Over the left drive wheel of a robotic mower goes an arch that closes the body between rear cover and side panel. The datum is the rear axle's middle at ground level. The wheel is about 224 mm in diameter, as its tyre is moulded at 220 and then stretched by 2 mm in radius over the rim. Its axle is 110 up, measured from where the tyre as moulded would touch the ground, and the wheel lies between 159 and 202 out. The arch rests on two flat seats with 3.9 x 13 tapping screws from below: one 68 ahead, 132 out and 203 up, the other 2 behind, 129 out and 227 up. Ahead of the wheel it meets the side panel, whose outer edge lies about 160 out and 156 up. Wet grass, sun and an occasional hand are all that it bears. The line uses 20,000 a year.

The arch must look like part of the body and never touch the tyre. I mould it in ASA, which lasts in the sun, with a 2.5 mm wall that thins to about 2 mm at the sloping front foot.

Its skin is built on circles across the mower. Their radius shrinks from 193 mm near the body to about 145 at the outer edge, while the crown stays between 240 and 244 mm up. It ends about 163 mm out, so it covers only the wheel's inner edge and the wheel can be pulled off sideways.

The outer wall hangs 6 mm below the skin for stiffness (`ARCH_LIP`). At 8 mm it would leave some 3 mm round the tyre as moulded, but on its rim the tyre stands nearly 2 mm further out. That would leave only some 1 mm at the tightest place, which the tolerances of the mouldings and the tyre can use up, and the arch might rub. At 6 mm there are about 11 mm over the tyre's top, and some 3 mm at the tightest place, toward the front, where clippings may collect. Two bosses reach down to the seats, and a thin rib stands under the crown. Toward the panel the edge keeps a gap of 0.3 mm.

The part in CadQuery (millimetres):

```python
"""Left wheel arch."""

import math
import cadquery as cq

SKIN = 2.5  # wall of the covers
BOSS = 8
PILOT = 3.2
PANEL = [(-395, 90, 174, 104, 167, 108, 164.5, 114, 160.5, 122, 155), (-380, 95, 186, 108, 176.5, 112, 173.5, 116, 170.5, 121, 166),
         (-368, 96, 195, 112, 181.5, 116, 178, 121, 174, 128, 168), (-350, 96, 205, 120, 185.5, 124, 182, 131, 175, 141, 164.5),
         (-320, 94.5, 215, 132, 186, 136, 182.5, 150, 171.5, 164, 160), (-285, 92, 223.5, 139.5, 185.5, 142.5, 182, 162, 169.5, 176, 158.5),
         (-260, 90, 228, 133, 196, 139, 181, 160, 169, 174, 158), (-230, 88, 232, 130, 203, 137, 180, 156, 168.5, 171, 157.5),
         (-188, 85.5, 236.5, 127, 212, 133, 179, 150, 168, 166, 157), (-130, 82.5, 242.5, 123, 222.5, 129, 177, 143, 167.5, 162, 156),
         (-80, 80.5, 247, 119.5, 231.5, 127, 176, 140, 167, 160, 155), (-17, 79, 251.5, 116, 241.5, 122, 176, 138, 167, 158, 155),
         (20, 79, 253, 114.6, 245, 119, 176, 136, 167, 156, 155), (60, 72, 254, 109, 247, 113, 176, 132, 167, 152, 155)]
ARCH = [(108, 14, 50, 193.5), (128, 15, 63, 180), (146, 18, 82, 161), (168, 21, 99, 140)]
ARCH_PLAN = [(50, 100, 0), (48, 122, 8), (20, 163, 12), (-140, 161, 0), (-140, 100, 0)]
ARCH_LIP, ARCH_RIB = 6, (-25, 20, 140, 227)  # lip: depth under the skin, clear of the tyre on its rim; rib: from, to, y and lower edge
ARCH_SCREWS = [(-68, 132, 203), (2, 129, 227)]


def inset(points, by):
    """An anticlockwise outline moved inward, with its corner radii."""
    moved = []
    for a, p, b in zip([points[-1], *points], points, [*points[1:], points[0]]):
        u = cq.Vector(p[0] - a[0], p[1] - a[1], 0).normalized()
        v = cq.Vector(b[0] - p[0], b[1] - p[1], 0).normalized()
        way = cq.Vector(-u.y - v.y, u.x + v.x, 0) * (1 / (1 + u.dot(v)))
        radius = max(p[2] - math.copysign(1, u.cross(v).z) * by, 0.3) if len(p) > 2 and p[2] else 0
        moved.append((p[0] + way.x * by, p[1] + way.y * by, radius))
    return moved


def outline(points, z=0, by=0):
    """Lines and corner arcs round the points, at a height."""
    points, corners, edges = inset(points, by), [], []
    for a, p, b in zip([points[-1], *points], points, [*points[1:], points[0]]):
        at = cq.Vector(p[0], p[1], z)
        u, v = (cq.Vector(a[0], a[1], z) - at).normalized(), (cq.Vector(b[0], b[1], z) - at).normalized()
        half = u.getAngle(v) / 2
        reach = p[2] / math.tan(half)
        middle = at + (u + v).normalized() * (p[2] / math.sin(half) - p[2]) if p[2] else None
        corners.append((at + u * reach, middle, at + v * reach))
    for (start, middle, end), following in zip(corners, [*corners[1:], corners[0]]):
        if middle is not None:
            edges.append(cq.Edge.makeThreePointArc(start, middle, end))
        edges.append(cq.Edge.makeLine(end, following[0]))
    return cq.Wire.assembleEdges(edges)


def lean(length, draft):
    return abs(length) * math.tan(math.radians(draft))


def drafted(points, z0, z1, by=0, draft=1):
    """A prism that has the outline at z0, and narrows toward z1."""
    return cq.Solid.makeLoft([outline(points, z0, by), outline(points, z1, by + lean(z1 - z0, draft))], True)


def oblong(x0, x1, y0, y1, radius=0):
    return [(x1, y0, radius), (x1, y1, radius), (x0, y1, radius), (x0, y0, radius)]


def rod(x, y, d, z0, z1):
    return cq.Workplane("XY", origin=(x, y, z0)).circle(d / 2).extrude(z1 - z0)


def boss(x, y, z0, z1, d=BOSS, hole=PILOT):
    """A screw boss with its free end at z0."""
    grow = lean(z1 - z0, 0.55)
    return (
        cq.Workplane("XZ", origin=(x, y, 0))
        .polyline([(hole / 2 + 0.05, z0), (d / 2, z0), (d / 2 + grow, z1), (hole / 2 + 0.05 - grow, z1)])
        .close()
        .revolve(360, (0, 0, 0), (0, 1, 0))
    )


def row_at(rows, x):
    """A table's row at x, on curves that never overshoot its values."""
    k = min(max(sum(row[0] <= x for row in rows) - 1, 0), len(rows) - 2)
    rates = [[(v - u) / (b[0] - a[0]) for u, v in zip(a, b)] for a, b in zip(rows, rows[1:])]
    slopes = [rates[0], *([2 * p * q / (p + q) if p * q > 0 else 0 for p, q in zip(a, b)] for a, b in zip(rates, rates[1:])), rates[-1]]
    step = rows[k + 1][0] - rows[k][0]
    t = (x - rows[k][0]) / step
    return [(1 + 2 * t) * (1 - t) ** 2 * a + t * (1 - t) ** 2 * step * p + t * t * (3 - 2 * t) * b + t * t * (t - 1) * step * q
            for a, b, p, q in zip(rows[k], rows[k + 1], slopes[k], slopes[k + 1])]


def evenly(rows, count):
    first, last = rows[0][0], rows[-1][0]
    return [row_at(rows, first + (last - first) * k / (count - 1)) for k in range(count)]


def onward(a, b, length):
    """The point so far past b, on the line from a."""
    return tuple(q + (q - p) * length / math.dist(a, b) for p, q in zip(a, b))


def flank_form(depth):
    """The side panel's surface, larger than the panel."""
    sections = []
    for x, *sizes in evenly(PANEL, 30):
        upper, shoulder, floor, ledge, lower = zip(sizes[0::2], sizes[1::2])
        border = (ledge[0] + lower[0]) / 2, (ledge[1] + lower[1]) / 2 - 0.09 * math.dist(ledge, lower)
        inner, outer = onward(shoulder, upper, 12), onward(border, lower, 14)
        points = inset([(outer[0], 120), outer, border, ledge, floor, shoulder, inner, (inner[0], 120)], depth * (1.2 if x < -340 else 1.05))
        sections.append(cq.Wire.makePolygon([cq.Vector(x, y, z) for y, z, _ in points], close=True))
    return cq.Workplane(obj=cq.Solid.makeLoft(sections))


def arch_cone(depth):
    rings = [
        cq.Workplane(cq.Plane(origin=(x, y, z), xDir=(0, 0, -1), normal=(0, 1, 0))).circle(r - depth).val()
        for y, x, z, r in ARCH
    ]
    return cq.Workplane(obj=cq.Solid.makeLoft(rings))


def arch_form(depth):
    plan = [(x, y - 20 * bool(depth) * (y == 100), r) for x, y, r in ARCH_PLAN]
    return arch_cone(depth).intersect(drafted(plan, 140 - depth, 260, depth, 0.7))


def is_upper_rim(edge):
    """Whether an edge runs between the arch's top and its side walls."""
    middle = edge.positionAt(0.5)
    return middle.z > 145 and middle.y > ARCH[0][0] + 1 and abs(edge.tangentAt(0.5).z) < 0.9


def make_right_arch():
    x0, x1, rib, low = ARCH_RIB

    room = arch_form(SKIN).edges().filter(is_upper_rim).fillet(SKIN / 2)
    for x, y, z in ARCH_SCREWS:
        room = room.cut(boss(x, y, z, z + 22))

    clearance = arch_cone(ARCH_LIP)
    for x, y, z in ARCH_SCREWS:
        clearance = clearance.cut(rod(x, y, 12, z - 1, 260))

    stiffener = arch_cone(SKIN / 2).intersect(drafted(oblong(x0, x1, rib - 0.65, rib + 0.65), low, 250, 0, -0.55))

    return (
        arch_form(0)
        .cut(room)
        .cut(clearance)
        .union(stiffener)
        .cut(flank_form(-0.3))
        .cut(cq.Workplane("XY").box(50, 20, 25, centered=False).translate((-150, 150, 130)))
    )


piece = make_right_arch()

result = piece.mirror("XZ")
```
